- Carries a lidar on top of a robot's mast.
- Datum: the mast's axis, y rearwards.
- Below: four M3 standoffs, 7 mm high, at 116 × 34 mm about the axis, on a cap of 155 × 55 mm.
- Above: the lidar, 85 mm in diameter and 0.7 kg. Its axis is at y = 8, with four M3 threads in its base at 40 × 40 mm.
- The lidar must sit flat and level. It must come off with the piece while the mast stays in place.
- Indoor use, visible from all sides.
- One per robot, 300 robots a year.

The lidar is wider than the mast is deep, and its screws go in from below, where the standoffs leave only 7 mm. So the lidar is screwed to the plate on the bench. The plate then goes onto the standoffs with four screws from above, which stand clear of the lidar's rim.

The outline follows from that: a bar of 140 × 46 mm over the standoffs, which widens to a 90 mm disc centred 8 mm behind the axis. The disc shows 2.5 mm round the lidar.

Sheet of 3 mm 5052 is stiff enough for 0.7 kg on this short span, and it adds little weight at the top of the mast. It is laser-cut flat, with eight 3.4 mm holes and no bend, then coated.

CAD program (OpenSCAD, mm):

```openscad
// Top lidar plate.

$fn = 192;

SIDES = [-1, 1];
WEB = 3;
CLEAR = 3.4;  // M3 clearance holes
MAST_Y = -363;
TOP_LIDAR_Y = -355;
TOP_PLATE = [140, 46];
TOP_POSTS = [116, 34];
TOP_DISC = 90;  // the plate widens under the lidar
LIDAR_BOLTS = [40, 40];
CORNER = 5;

centre = TOP_LIDAR_Y - MAST_Y;

module grid(pitch) {
    for (i = SIDES, j = SIDES)
        translate([i * pitch.x / 2, j * pitch.y / 2])
            children();
}

module rounded_rectangle(size, r) {
    offset(r = r)
        square([size.x - 2 * r, size.y - 2 * r], center = true);
}

module plate() {
    linear_extrude(height = WEB)
        difference() {
            union() {
                rounded_rectangle(TOP_PLATE, CORNER);
                translate([0, centre])
                    circle(d = TOP_DISC);
            }
            grid(TOP_POSTS)
                circle(d = CLEAR);
            translate([0, centre])
                grid(LIDAR_BOLTS)
                    circle(d = CLEAR);
        }
}

plate();
```
